Two a year: the door of a robot's control cabinet, worked outdoors in dust and dew.

Datum: the frame's front face for depth; the hinge-side lower corner for y and z.
- The frame measures 462 × 325 mm outside.
- A foam seal, 16 mm wide and 15 mm high, runs round its edge. The door should sink 4.5 mm into it. At the hinges the seal is cut away 10 mm in from the outside, over z 6.5 to 35.5 and 289.5 to 318.5.
- Weld-on hinge knuckles turn about an upright axis at y 5, 5.25 mm in front of the frame. The door's pair spans z 7 to 21 and 304 to 318.
- An M16 quarter-turn lock sits at y 424, z 165. Its tongue grips the frame's rear, 26 mm behind the lock's seat; the frame is 1.5 mm thick.
- A steel bracket for the 1.5 kg hand unit is welded on outside, y 150 to 330, z 265 to 322. The unit hangs 43 mm in front.
- Inside, an earth stud at (70, 105) and a check-wire stud at (260, 65) are welded on.

The lock sets the door's depth. Its tongue bears 26 mm behind the seat, on a 1.5 mm frame, so the door's outer face stands 24.5 mm in front. A seal squeezed from 15 to 10.5 mm puts the door's edge at 10.5 mm. The difference gives a folded rim 14 mm deep on all four sides.

That rim does two jobs: its thin edge presses into the foam all round, but for 29 mm at each hinge, and it keeps the wide sheet from bowing between hinges and lock. It also gives the hinge knuckles an edge to be welded to.

Two things keep dust and dew from getting past the rim. Folding alone would leave a slit up to 2.1 mm wide at each corner, open for 8 mm above the foam: before coating, all four are welded shut over the rim's full 14 mm, against a copper bar, and ground to the bends' 3 mm radius. At each hinge the rim has no foam under it for 29 mm: after coating, a closed-cell foam block 14 mm wide, 12 mm high and 44 mm long is glued inside the door, into the corner next to the hinge. It reaches 5 and 10 mm past the ends of the cut-out, covers 5.5 of the 6 mm of seal left beside it, and presses 4 mm into the seal around it. It clears the hinge knuckles by 0.5 mm.

I use 1.5 mm DC01, which folds tightly and takes the welded bracket and studs. The hand unit adds only 15 N × 43 mm = 0.6 N m.

The outside matches the frame at 462 × 325 mm. Rims stop 3 mm short of the corners, so the four bends do not collide; the welds fill what they leave. One 16.3 mm hole takes the lock. The door is coated after welding.

The part in FreeCAD (millimetres):

```python
"""Door, in the machine's coordinates: x runs into the cabinet, the frame's front face is x = -413.5, and the hinge-side lower corner is y = 0, z = 635."""

import FreeCAD as App
import Part
from FreeCAD import Vector

RIGHT = Vector(1, 0, 0)

CABINET_Y = (0, 462)
CABINET_Z = (635, 960)
CABINET_SHEET = 1.5
DOOR_X, DOOR_FLANGE = -438, 14
LOCK_AT = (424, 800)

t, (y0, y1), (z0, z1) = CABINET_SHEET, CABINET_Y, CABINET_Z


def rounded_block(inset, radius):
    """Block set in from the door's outer faces, rounded on all edges but those at its inner end."""
    corner = Vector(DOOR_X + inset, y0 + inset, z0 + inset)
    block = Part.makeBox(DOOR_FLANGE, y1 - y0 - 2 * inset, z1 - z0 - 2 * inset, corner)
    edges = [e for e in block.Edges if e.CenterOfMass.x < corner.x + DOOR_FLANGE - 1]
    return block.makeFillet(radius, edges)


# Folded sheet, with the corners between the rims welded and ground to their bends
door = rounded_block(0, 2 * t).cut(rounded_block(t, t))
lock_hole = Part.makeCylinder(16.3 / 2, DOOR_FLANGE, Vector(DOOR_X, *LOCK_AT), RIGHT)

# After coating, a foam block is glued into both inside corners at y0, over the seal's cut-outs
result = door.cut(lock_hole)
Part.show(result)
```
